Beginners drive this 5 kg robot into walls at up to 0.86 m/s. Design the piece that takes the blow in front, ahead of the front axle.

The datum is the middle of the deck's front edge, on its underside. The floor is 78 mm below.
- The deck is 2 mm thick, and its front edge runs straight for 53.5 mm each side of the middle. Two M3 screws come down through it, 4 mm behind the edge and 30 mm each side of the middle.
- The front wheels reach 5 mm ahead of the edge, and their inner faces are 86 mm from the middle. The guard must meet a flat wall before they do.
- The head of an axle screw lies 6.7 mm behind the edge, 20 mm down.
- On the deck stands a round sensor, 76 mm across, centred 39 mm behind the edge.
- Keep at least 25 mm off the floor.
- It must go on from the front, with the deck already built.

Quantity: 1,000 a year, for indoor use.

A hit at 0.86 m/s brings ½ × 5 × 0.86² = 1.8 J. Folded 2 mm aluminium 5052-H32 can dent and be replaced by undoing two screws.

The face stands 6.5 mm ahead of the deck, 1.5 mm ahead of the wheels. It runs from 33 to 73 mm above the floor. Rounded ears widen it to 144 mm and leave 14 mm to each wheel.

Two 10 mm feet fold back under the deck and carry clinch nuts for the screws. Two 12 mm tabs fold back over the deck, so a foot set on the guard also bears on the deck's edge. The tabs stand 0.5 mm clear: the deck must slide in between tabs and feet in spite of the tolerance of two bends.

Feet and tabs are folded from the same flat blank, side by side, with the face's top edge 1 mm below the feet's bends. Five slots cross the face.

CAD program (FreeCAD, mm):

```python
"""Guard. Origin: its front face, at the floor. Two tabs reach over the deck and two feet are screwed under it."""

import math

import FreeCAD as App
import Part
from FreeCAD import Vector

T = 2
CLEAR = {2: 2.2, 2.5: 2.7, 3: 3.4, 4: 4.5, 5: 5.5}
CLINCH_HOLE = {3: 4.2, 4: 5.4}
BELLY_Z = 25
BELLY_POST_L = 51
LOWER_Z = BELLY_Z + T + BELLY_POST_L
GUARD_X = -151.5
GUARD_HALF = 49
GUARD_BOTTOM = 33
GUARD_TAB = (43, 12, 13.5)  # y, width, length
GUARD_TAB_HOLE = 9
GUARD_PLAY = 0.5  # under the tabs, so that the deck slides in between them and the feet
GUARD_FOOT = (30, 10, 15)  # under the deck
GUARD_SCREW_X = -141
GUARD_EARS = [(54, 136, 10), (39, 144, 12)]  # z, span, height
GUARD_SLOT_Z = 54
GUARD_SLOT_PITCH = 6.4
GUARD_SLOTS = (68, 46, 2.6)  # long, short, width
SIDES = (1, -1)


def panel(y0, y1, z0, z1):
    """An upright rectangle of sheet."""
    return Part.makeBox(T, y1 - y0, z1 - z0, Vector(0, y0, z0))


def slot(z, span, height):
    """An upright piece of sheet with round ends, centred on y = 0."""
    r = height / 2
    y = span / 2 - r
    a, b = Vector(0, -y, z - r), Vector(0, y, z - r)
    c, d = Vector(0, y, z + r), Vector(0, -y, z + r)
    outline = Part.Wire([
        Part.LineSegment(a, b).toShape(),
        Part.Arc(b, Vector(0, y + r, z), c).toShape(),
        Part.LineSegment(c, d).toShape(),
        Part.Arc(d, Vector(0, -y - r, z), a).toShape(),
    ])
    return Part.Face(outline).extrude(Vector(T, 0, 0))


def bent_leg(z, y, width, length, hole, at):
    """A quarter bend and the level leg after it, with its top at z, two round corners and a hole."""
    y0 = y - width / 2
    k = math.sqrt(0.5)
    a, b = Vector(0, y0, z - 2 * T), Vector(2 * T, y0, z)
    c, d = Vector(length, y0, z), Vector(length, y0, z - T)
    e, f = Vector(2 * T, y0, z - T), Vector(T, y0, z - 2 * T)
    outer = Vector(2 * T * (1 - k), y0, z - 2 * T * (1 - k))
    inner = Vector(2 * T - T * k, y0, z - 2 * T + T * k)
    profile = Part.Wire([
        Part.Arc(a, outer, b).toShape(),
        Part.LineSegment(b, c).toShape(),
        Part.LineSegment(c, d).toShape(),
        Part.LineSegment(d, e).toShape(),
        Part.Arc(e, inner, f).toShape(),
        Part.LineSegment(f, a).toShape(),
    ])
    leg = Part.Face(profile).extrude(Vector(0, width, 0))
    corners = [e for e in leg.Edges if e.BoundBox.XMin > length - 0.01 and e.BoundBox.ZLength > T / 2]
    leg = leg.makeFillet(3, corners)
    return leg.cut(Part.makeCylinder(hole / 2, 3 * T, Vector(at, y, z - 2 * T)))


top, low = LOWER_Z + 2 * T + GUARD_PLAY, LOWER_Z
tab_y, tab_w, tab_l = GUARD_TAB
foot_y, foot_w, foot_l = GUARD_FOOT

plate = panel(-GUARD_HALF, GUARD_HALF, GUARD_BOTTOM, low - 2 * T - 1)
parts = []
for s in SIDES:
    parts.append(panel(s * foot_y - foot_w / 2, s * foot_y + foot_w / 2, GUARD_BOTTOM, low - 2 * T))
    parts.append(panel(s * tab_y - tab_w / 2, s * tab_y + tab_w / 2, GUARD_BOTTOM, top - 2 * T))
for z, span, height in GUARD_EARS:
    parts.append(slot(z, span, height))
plate = plate.multiFuse(parts).removeSplitter()
for k in range(-2, 3):
    plate = plate.cut(slot(GUARD_SLOT_Z + k * GUARD_SLOT_PITCH, GUARD_SLOTS[k % 2], GUARD_SLOTS[2]))

legs = []
for s in SIDES:
    legs.append(bent_leg(top, s * tab_y, tab_w, tab_l, CLEAR[3], GUARD_TAB_HOLE))
    legs.append(bent_leg(low, s * foot_y, foot_w, foot_l, CLINCH_HOLE[3], GUARD_SCREW_X - GUARD_X))

result = plate.multiFuse(legs).removeSplitter()
Part.show(result)
```
